Refrigerant runs back and forth through a finned coil. At one end of the coil, neighbouring tubes have to be linked into one path.

Requirements:
- Link two parallel tubes 30 mm apart between centres, whose ends lie in one plane (the datum).
- The tubes are copper, 7.94 mm outside and 6.44 mm inside. The link enters each by 8 mm and is brazed there.
- R134a at up to 16 bar, from about −10 to 70 °C, with no leak over the machine's life.
- The outside is wet when the coil cools.
- Two like coils use it, the condenser, which air cools, and the evaporator, which cools air: four per machine, 1,600 a year.

Since the joint is brazed copper, the link is copper too: tube of 6.35 mm with a 0.75 mm wall, a common size that fits inside the 6.44 mm bores. That leaves about 0.04 mm a side, a gap that draws in brazing alloy.

It is one U-bend. The 30 mm spacing fixes its centre-line radius at 15 mm, or 2.4 diameters, which copper takes without collapsing. Each leg has 14 mm of straight: 8 mm inside the coil's tube and 6 mm outside, so that the round joint ends before the bend begins and the torch can reach it.

Pressure is no problem. At 16 bar the wall sees 1.6 × 6.35/(2 × 0.75) = 6.8 MPa. The 4.85 mm bore is narrower than the coil's own, a small restriction that I accept for a joint without flared sockets.

CAD program (build123d, mm):

```python
"""Return bend."""

from math import radians, tan
from build123d import *

PANEL_T = 1.9
THIN_T = 1.21
BASE_T = 4.76
WALL_Y = 200
WALL_BACK = WALL_Y - PANEL_T
BASE_Z = 14
BASE_TOP = BASE_Z + BASE_T
FOOT_X = 240
FOOT_Y = (76, 745)
FEET = [(s * FOOT_X, y) for s in (-1, 1) for y in FOOT_Y]
REAR_FAN = (100, 141.5)
DRAIN_Z = 246
AIR_Z = 402
AIR_HIGH = 206
AIR_LOW = AIR_Z - AIR_HIGH / 2
DRAIN_Y = 160
DRAIN_D = 9.525
TUBE_D, LINE_D, TUBE_WALL, TUBE_PITCH, TUBE_END, SOCKET = 7.938, 6.35, 0.75, 30, 120, 8
TUBE_Z = [TUBE_PITCH * (k - 2.5) for k in range(6)]
COIL_OFF = 38
SHROUD_Y = 5
MOUNTS = [(s * 82.5, k * 50.8) for s in (-1, 1) for k in (-1, 1)]
COMPRESSOR = (FEET[0][0] - MOUNTS[0][0], FEET[0][1] - MOUNTS[0][1])  # its first mount's stud also holds the foot below
EVAP_Y, COND_Y, COND_X = WALL_BACK - COIL_OFF, SHROUD_Y + COIL_OFF, REAR_FAN[0] - TUBE_END + SOCKET
SUCTION_X = -170
SUCTION_Y = 5
STUB_Y = 40
SUCTION_Z = 120
DISCHARGE_Z = 130
CAPILLARY_D = 2.2
FEED_X = SUCTION_X + (TUBE_D + CAPILLARY_D) / 2  # the capillary is soldered along the suction line
EVAP_IN, EVAP_OUT, COND_IN, COND_OUT = AIR_Z + TUBE_Z[0], AIR_Z + TUBE_Z[-1], REAR_FAN[1] + TUBE_Z[-1], REAR_FAN[1] + TUBE_Z[0]
DRIER_X, DRIER_D, DRIER_L, DRIER_CLIP_T = -48, 19, 90, 1.5
DRIER_Z = BASE_TOP + DRIER_CLIP_T + DRIER_D / 2
DISCHARGE_X, LOOP_X = COMPRESSOR[0] + 92, 60  # the discharge line's loop takes up the compressor's shaking
TUBES = {  # corners, outside diameter, wall, bend radius
    "hairpin": ([(-TUBE_END, 0, -15), (TUBE_END + 8, 0, -15), (TUBE_END + 8, 0, 15), (-TUBE_END, 0, 15)], TUBE_D, TUBE_WALL, TUBE_PITCH / 2),
    "return_bend": ([(SOCKET, 0, -15), (-21, 0, -15), (-21, 0, 15), (SOCKET, 0, 15)], LINE_D, TUBE_WALL, TUBE_PITCH / 2),
    "outlet_elbow": ([(SOCKET - TUBE_END, EVAP_Y, EVAP_OUT), (SUCTION_X, EVAP_Y, EVAP_OUT), (SUCTION_X, STUB_Y, EVAP_OUT)], LINE_D, TUBE_WALL, 15),
    "inlet_elbow": ([(SOCKET - TUBE_END, EVAP_Y, EVAP_IN), (FEED_X, EVAP_Y, EVAP_IN), (FEED_X, STUB_Y, EVAP_IN)], LINE_D, 2, 15),
    "suction_line": ([(SUCTION_X, STUB_Y + SOCKET, EVAP_OUT), (SUCTION_X, SUCTION_Y, EVAP_OUT), (SUCTION_X, SUCTION_Y, SUCTION_Z), (SUCTION_X, STUB_Y + SOCKET, SUCTION_Z)], TUBE_D, TUBE_WALL, 20),
    "discharge_line": ([(COND_X, COND_Y, COND_IN), (-40, COND_Y, COND_IN), (-40, COMPRESSOR[1], COND_IN), (LOOP_X, COMPRESSOR[1], COND_IN), (LOOP_X, COMPRESSOR[1], DISCHARGE_Z),
                        (DISCHARGE_X - SOCKET, COMPRESSOR[1], DISCHARGE_Z)], LINE_D, TUBE_WALL, 15),
    "liquid_line": ([(COND_X, COND_Y, COND_OUT), (DRIER_X, COND_Y, COND_OUT), (DRIER_X, 160, COND_OUT), (DRIER_X, 160, DRIER_Z), (DRIER_X, STUB_Y + DRIER_L - SOCKET, DRIER_Z)], LINE_D, TUBE_WALL, (COND_OUT - DRIER_Z) / 2),
    "capillary": ([(FEED_X, STUB_Y + SOCKET, EVAP_IN), (FEED_X, SUCTION_Y, EVAP_IN), (FEED_X, SUCTION_Y, DRIER_Z), (DRIER_X, SUCTION_Y, DRIER_Z), (DRIER_X, STUB_Y + SOCKET, DRIER_Z)], CAPILLARY_D, 0.8, 9),
    "drain_tube": ([(0, DRAIN_Y, AIR_LOW + 2 * THIN_T), (0, DRAIN_Y, DRAIN_Z), (0, -10, DRAIN_Z)], DRAIN_D, 0.9, 25),
}


def centre_line(corners, radii):
    """The straights and arcs of a bent tube."""
    p = [Vector(c) for c in corners]
    legs, last = [], p[0]
    for a, b, c, radius in zip(p, p[1:], p[2:], radii):
        way, onward = (b - a).normalized(), (c - b).normalized()
        setback = radius * tan(radians(way.get_angle(onward) / 2))
        start = b - way * setback
        if (start - last).length > 0.01:
            legs.append(Edge.make_line(last, start))
        last = b + onward * setback
        legs.append(Edge.make_tangent_arc(start, way, last))
    return [*legs, Edge.make_line(last, p[-1])]


def swept(legs, d, bore):
    with BuildPart() as p:
        with BuildSketch(Plane(legs[0] @ 0, z_dir=legs[0] % 0)):
            Circle(d / 2)
            Circle(bore / 2, mode=Mode.SUBTRACT)
        sweep(path=Wire(legs))
    return p.part


def tube_legs(name):
    corners, _, _, radius = TUBES[name]
    return centre_line(corners, [radius] * len(corners))


name = "return_bend"

_, d, wall, _ = TUBES[name]

result = swept(tube_legs(name), d, d - 2 * wall)
```
